The source leaves a radiography camera through this fitting, and a guide tube is coupled to it outside.

Measured from the machined seat on the case's front:
- Inward: an aluminium pad 19 mm thick, tapped M16 x 1.5 right through. The seat is 25 mm across.
- Outward: a coupling nut or a cap, M24 x 1.5, which needs about 20 mm of thread. The nut pulls a flat ferrule, 21 mm across, against the end.
- The source's beaded wire, up to 6.6 mm across, must run through freely. The guide tube's bore is 8 mm.
- A knock on the guide acts as 150 N at 190 mm from the seat.
- It is fitted from outside and must leave nothing for a spanner to foul the nut.
- Damp and grit; 20 a year.

There's no room for outside flats, because the M24 thread has to reach the seat. So the passage itself is the drive: an 8 mm hexagon is broached through all 41 mm, and a key turns the port in. The largest bead has 1.4 mm to spare across its flats.

The stub is 19 mm long, with 16 mm of thread behind a 3 mm relief, so that the 24 mm shoulder pulls down on the seat. The relief is the weakest place: 13.6 mm across, less the hexagon, it has 211 mm³. The knock's 28.5 N m gives 135 MPa there, within stainless 303.

Outside stand 22 mm of thread with a 1 mm chamfer to start the nut. The 303 cuts clean threads and resists rust where a cap is often taken off.

CAD program (FreeCAD, mm):

```python
"""Outlet port."""

from math import cos, pi, sin, sqrt

import FreeCAD as App
import Part
from FreeCAD import Vector

PORT_THREAD = 24
PORT_L = 22
PORT_STUB, PORT_STUB_L, PORT_BORE, PORT_NECK, PORT_RELIEF = 16, 19, 8, 13.6, 3


def outline(points):
    """A face through points."""
    return Part.Face(Part.makePolygon(points + points[:1]))


def spun(section):
    """Revolves a half section (radius, height) about the Z axis."""
    face = outline([Vector(r, 0, z) for r, z in section])
    return face.revolve(Vector(0, 0, 0), Vector(0, 0, 1), 360)


def hexagon(flats, z0, z1):
    corners = [Vector(flats / sqrt(3) * cos(k * pi / 3), flats / sqrt(3) * sin(k * pi / 3), z0) for k in range(6)]
    return outline(corners).extrude(Vector(0, 0, z1 - z0))


PORT_SECTION = [(0, -PORT_STUB_L), (PORT_STUB / 2 - 1, -PORT_STUB_L), (PORT_STUB / 2, 1 - PORT_STUB_L), (PORT_STUB / 2, -PORT_RELIEF), (PORT_NECK / 2, -PORT_RELIEF),
                (PORT_NECK / 2, 0), (PORT_THREAD / 2, 0), (PORT_THREAD / 2, PORT_L - 1), (PORT_THREAD / 2 - 1, PORT_L), (0, PORT_L)]

port = spun(PORT_SECTION)
port = port.cut(hexagon(PORT_BORE, -PORT_STUB_L, PORT_L))  # for a hexagon key

result = port
Part.show(result)
```
